The bell is the top of an outrunner motor's rotor, and joins shaft, magnet ring and propeller. Heights are from the motor's mounting face, in mm. The shaft has a ground seat of 5.02 diameter above a 7 mm flange at 16.3. The propeller sits at 19, and its nut clamps everything onto that flange. A steel ring, bore 25.6 and outside 28, hangs below with its top at 15.2. Inside it are fourteen magnets with their tops at 12.8, each spanning 21 degrees; they must be evenly spaced when glued. The stator is 22 across, and its coils reach up to 14.5 and out to a radius of 9.9. They need cooling air. The rotor turns at 28,000 rpm with up to 0.2 N m and 16 N of lift. 6,000 a year.

Concentricity matters most, so bore and ring spigot are turned in one chucking. 7075-T6 is light and strong enough for thin spokes.

The hub's 5.00 mm bore is a press fit on the 5.02 seat. The spigot, 25.57 mm across, leaves 0.03 for glue in the ring and runs full from 12.8 to 15.2. Below that it is milled into fourteen fingers, 0.9 mm wide and 1.5 mm long, which stand between the magnets and space them. The magnets' tops butt against the full spigot.

The top is open for air, with ten skewed spokes 1.2 mm wide and about 2 mm deep. At the hub, 0.2 N m is 31 N at 6.4 mm radius, or 3 N a spoke. The underside is dished, and clears the coils by more than 1 mm. The window corners are rounded to 0.8 mm, which suits a small cutter and spares the spokes' roots.

The part in CadQuery (millimetres):

```python
"""Bell."""

from math import atan2, cos, degrees, radians, sin
import cadquery as cq

LEAD_IN = 0.3
GLUE = 0.03
STATOR_H = 7
STATOR_Z = 5.8
POLES = 14
FINGER_W, FINGER_H = 0.9, 1.5  # the bell's fingers space the magnets
BELL_D = 28
RING_BORE = 25.6
RING_TOP = 15.2
SPIGOT_Z = STATOR_Z + STATOR_H - FINGER_H
SPIGOT_BORE, DISH_D, DISH_Z, RIM_Z, RIM_CHAMFER = 24, 14, 16.3, 16.6, 0.6
SEAT_D = 12
SEAT_Z = 19
SPOKES, SPOKE_W, SPOKE_SKEW, WINDOW_R, WINDOW_CORNER = 10, 1.2, 26, (6.4, 11.9), 0.8
PROP_SHAFT = 5


def polar(r, angle):
    return r * cos(radians(angle)), r * sin(radians(angle))


SPIGOT_D = RING_BORE - GLUE
BELL_SECTION = [(PROP_SHAFT / 2 + LEAD_IN, DISH_Z), (DISH_D / 2, DISH_Z), (SPIGOT_BORE / 2, RING_TOP), (SPIGOT_BORE / 2, SPIGOT_Z), (SPIGOT_D / 2 - LEAD_IN, SPIGOT_Z), (SPIGOT_D / 2, SPIGOT_Z + LEAD_IN), (SPIGOT_D / 2, RING_TOP),
                (BELL_D / 2, RING_TOP), (BELL_D / 2, RIM_Z - RIM_CHAMFER), (BELL_D / 2 - RIM_CHAMFER, RIM_Z), (SEAT_D / 2, SEAT_Z), (PROP_SHAFT / 2, SEAT_Z), (PROP_SHAFT / 2, DISH_Z + LEAD_IN)]


def bell_windows():
    """The openings between the skewed spokes."""
    hub, rim = cq.Vector(*polar(WINDOW_R[0], SPOKE_SKEW)), cq.Vector(WINDOW_R[1], 0)
    along = rim - hub
    # the core's seam lies under a spoke, clear of the windows
    core = cq.Workplane("XY").circle(WINDOW_R[0]).extrude(SEAT_Z).rotate((0, 0, 0), (0, 0, 1), SPOKE_SKEW)
    windows = cq.Workplane("XY").circle(WINDOW_R[1]).extrude(SEAT_Z).cut(core)
    spoke = (
        cq.Workplane("XY")
        .transformed(offset=((hub + rim) * 0.5).toTuple(), rotate=(0, 0, degrees(atan2(along.y, along.x))))
        .rect(along.Length + 2 * SPOKE_W, SPOKE_W)
        .extrude(SEAT_Z)
    )
    for i in range(SPOKES):
        windows = windows.cut(spoke.rotate((0, 0, 0), (0, 0, 1), i * 360 / SPOKES))
    return windows.edges("|Z").fillet(WINDOW_CORNER)


bell = cq.Workplane("XZ").polyline(BELL_SECTION).close().revolve(360, (0, 0, 0), (0, 1, 0))

fingers = (
    cq.Workplane("XY", origin=(0, 0, SPIGOT_Z))
    .polarArray(SPIGOT_D / 2, 180 / POLES, 360, POLES)
    .rect(SPIGOT_D - SPIGOT_BORE + 0.4, FINGER_W)
    .extrude(FINGER_H)
)
gaps = cq.Workplane("XY", origin=(0, 0, SPIGOT_Z)).circle(BELL_D / 2).extrude(FINGER_H).cut(fingers)

result = bell.cut(gaps).cut(bell_windows())
```
